- Carries the sheet trough in which a robot track's cable chain lies. Five stand along each track, 300 a year, and one piece should serve at every place.
- Datum: the trough's centre line on the floor, y toward the track.
- The trough's underside is at z = 60. Its sides take M6 screws at y = ±122, 22 mm to either side of a joint.
- One stand also holds the chain's fixed end: two M6 screws at y = ±15, 22 mm from the stand's middle.
- Another takes two air unions, M16 x 1.5, 44 mm apart at z = 30, on the track's side.
- Cables up to 16 mm thick run along the floor beneath the trough.
- The track's floor plates begin at y = 270.
- Load: about 200 N. Fixed to concrete.

Cables must pass underneath and hoses must plug in at the side, so the stand is a hat, not a block. One strip of 6 mm S235, 100 mm wide, is laser-cut, bent four times and tapped.

Its top lies at 60 mm and leaves 54 mm of height beneath, over 334 mm of width. The 6 mm sheet is chosen for its threads: M6 and M16 x 1.5 are cut straight into it, with no nuts to hold under a trough. The load itself would need far less.

Every stand has all the holes, for trough, chain end and air unions. Each of the five leaves some unused, but there is only one piece to stock.

The feet reach to y = -305 and 255, which stays 15 mm short of the floor plates. Each has two 14 mm holes for anchors.

CAD program (CadQuery, mm):

```python
"""Trough stand."""

import cadquery as cq

trough_y = -985
trough_z = 60
trough_w = 290
trough_screw_y, trough_screw_x = 122, 22
stand_w, stand_t, stand_span = 100, 6, (-1290, -730)
air_inlet_pitch = 44

chain_anchor = [(trough_screw_x, y) for y in (-15, 15)]
stand_half = trough_w / 2 + 25
stand_radius = 8  # inner bend radius
start, end = stand_span[0] - trough_y, stand_span[1] - trough_y
near, far = stand_half - stand_t / 2, stand_half + stand_t / 2  # faces of the upright walls

# The section of a bent sheet: one thickness, radius inside and radius plus thickness outside.
section = [
    (start, 0), (-near, 0), (-near, trough_z - stand_t), (near, trough_z - stand_t), (near, 0), (end, 0),
    (end, stand_t), (far, stand_t), (far, trough_z), (-far, trough_z), (-far, stand_t), (start, stand_t),
]
outside = [(-near, 0), (near, 0), (-far, trough_z), (far, trough_z)]
inside = [(-far, stand_t), (far, stand_t), (-near, trough_z - stand_t), (near, trough_z - stand_t)]


def at_corners(corners):
    return lambda e: any(abs(e.Center().y - y) < 0.01 and abs(e.Center().z - z) < 0.01 for y, z in corners)


piece = (
    cq.Workplane("YZ")
    .polyline(section)
    .close()
    .extrude(stand_w / 2, both=True)
    .edges("|X")
    .filter(at_corners(outside))
    .fillet(stand_radius + stand_t)
    .edges("|X")
    .filter(at_corners(inside))
    .fillet(stand_radius)
)

# trough screws and chain anchor
piece = (
    piece.copyWorkplane(cq.Workplane("XY", origin=(0, 0, trough_z)))
    .pushPoints([(x, y) for x in (-trough_screw_x, trough_screw_x) for y in (-trough_screw_y, trough_screw_y)] + chain_anchor)
    .hole(6, stand_t)
)

# stand anchors
piece = (
    piece.copyWorkplane(cq.Workplane("XY", origin=(0, 0, stand_t)))
    .pushPoints([(x, y) for x in (-25, 25) for y in (start + 30, end - 30)])
    .hole(14, stand_t)
)

# air inlet seats
piece = (
    piece.copyWorkplane(cq.Workplane("XZ", origin=(0, far, trough_z / 2)))
    .pushPoints([(-air_inlet_pitch / 2, 0), (air_inlet_pitch / 2, 0)])
    .circle(16 / 2)
    .cutBlind(stand_t)
)

result = piece
```
